A welded machine station has a front and a back frame of 50 mm square members, and this rail joins them at the floor, at mid height and under the roof; the facing sides of the two frames are 1550 mm apart, and side panels need its outer face flush with the frames. In the worst place cross members load it with 0.5, 1.2, 1.0 and 0.4 kN at 375, 900, 975 and 1205 mm from its front end. The station stands outdoors beside water, and 360 rails are needed a year.

Square tube of 50 x 50 x 3 mm in S235 lies flush with the frames and fits with a straight saw cut at 1550 mm. Taken as simply supported, the rail sees its largest moment at 900 mm: 1.34 kN x 900 mm less 0.5 kN x 525 mm, or 0.94 kN m. The section modulus is about 8.0 cm³, so the stress is 118 MPa, half the yield point.

Both ends are welded shut against the frames. One 8 mm hole in the underside, 715 mm from the front end, lets the heated air out while the last weld closes. Facing down, it takes in no rain and later drains condensed water. It sits off the middle, where the moment is already below its peak. Nothing else is cut into the tube, so one part serves all three levels.

The part in build123d (millimetres):

```python
"""Depth rail. z runs from its front end to the back, and y points up."""

from build123d import *

X, Y, Z = Vector(1, 0, 0), Vector(0, 1, 0), Vector(0, 0, 1)
CUT = Mode.SUBTRACT
DEPTH = 1650
TUBE, TUBE_WALL, TUBE_R, VENT_D = 50, 3, 4, 8
HALF = TUBE / 2
SPAN = DEPTH - 2 * TUBE


def at(x, y, z, up=Z, side=None):
    """The place at x, y, z with a piece's z along up and its x along side."""
    return Plane((x, y, z), x_dir=side or (Y if abs(up.X) > 0.99 else X), z_dir=up).location


def peg(d, start, way, length, mode=Mode.ADD):
    with Locations(at(*start, way)):
        Cylinder(d / 2, length, align=(Align.CENTER, Align.CENTER, Align.MIN), mode=mode)


def bore(d, start, way, depth):
    peg(d, start, way, depth, CUT)


length = SPAN
across = ()
upright = ()
front = ()
back = ()
top = ()
vent = True

with BuildPart() as part:
    with BuildSketch():
        RectangleRounded(TUBE, TUBE, TUBE_R)
        RectangleRounded(TUBE - 2 * TUBE_WALL, TUBE - 2 * TUBE_WALL, TUBE_R - TUBE_WALL, mode=CUT)
    extrude(amount=length)
    for group, way, depth in ((across, X, TUBE), (upright, -Y, TUBE), (front, X, HALF), (back, -X, HALF), (top, -Y, HALF)):
        for z, d in group:
            bore(d, Z * z - way * HALF, way, depth)
    if vent:  # lets the air out while the ends are welded shut
        bore(VENT_D, (0, -HALF, length / 2 - 60), Y, HALF)

result = part.part
```
